The electronics box on a robot's base has a service opening, and we need its lid.

The opening is 196 × 254 mm in a sloping sheet-steel face. Round it are four M5 nuts on a rectangle of 214 × 272, centred on the opening. A foam gasket 3 mm thick is glued to the face. Distance rings, 10 mm across and 2 mm high, stand at the screws, so that the foam is squeezed by a third. Button-head M5 screws hold the lid.

A connector to one side and the box's edges leave a space of about 240 × 305. The hall has metal dust and oil mist, and fitters open the box for service. Quantity: 100 a year.

The lid has to press evenly on the foam, also midway between the screws. A flat sheet with no folds can do that if it is thick enough.

It is 4 mm S235, laser cut to 232 × 290. That covers the opening by 18 mm on every side, which gives the gasket its full width and puts 9 mm of metal outside each screw's centre. The outline still fits between the connector and the edge of the box.

Four holes of 5.5 mm match the nuts. The rings carry the screws' force, so tightening hard neither crushes the foam nor dishes the corners. Paint protects the steel from the oil mist.

The long sides set the thickness. Squeezed by a third, a soft sealing foam pushes back with some 30 kPa, which is 0.54 N/mm on its width of 18 mm. In 2 mm sheet, half the lid's width (I = 116 × 2³ / 12 = 77 mm⁴) would bow under that by 5 × 0.54 × 272⁴ / (384 × 210,000 × 77) = 2.4 mm, and the foam is squeezed by only 1 mm. The foam slackens as the lid bows, so the bow would settle at about 0.8 mm and leave 0.2 mm of squeeze, too little against dust and oil mist. At 4 mm the sheet is eight times as stiff. The bow is then about 0.25 mm, and the foam stays squeezed by a quarter. The box's designer is asked for M5 × 12 screws in place of M5 × 10: the lid and a ring take up 6 mm, which leaves 6 mm for the face and its nut.

The part in FreeCAD (millimetres):

```python
"""Box lid."""

import FreeCAD as App
import Part
from FreeCAD import Vector

CLEAR = {5: 5.5}


def corners(wide, long):
    return [(-wide / 2, -long / 2), (wide / 2, -long / 2), (wide / 2, long / 2), (-wide / 2, long / 2)]


LID = (232, 290)
# 4 thick, so that the foam bows the long sides by no more than a quarter of its squeeze
t = 4


def make_box_lid():
    lid = Part.makeBox(LID[0], LID[1], t, Vector(-LID[0] / 2, -LID[1] / 2, 0))
    holes = [Part.makeCylinder(CLEAR[5] / 2, t, Vector(x, y, 0)) for x, y in corners(LID[0] - 18, LID[1] - 18)]
    return lid.cut(holes)


result = make_box_lid()
Part.show(result)
```
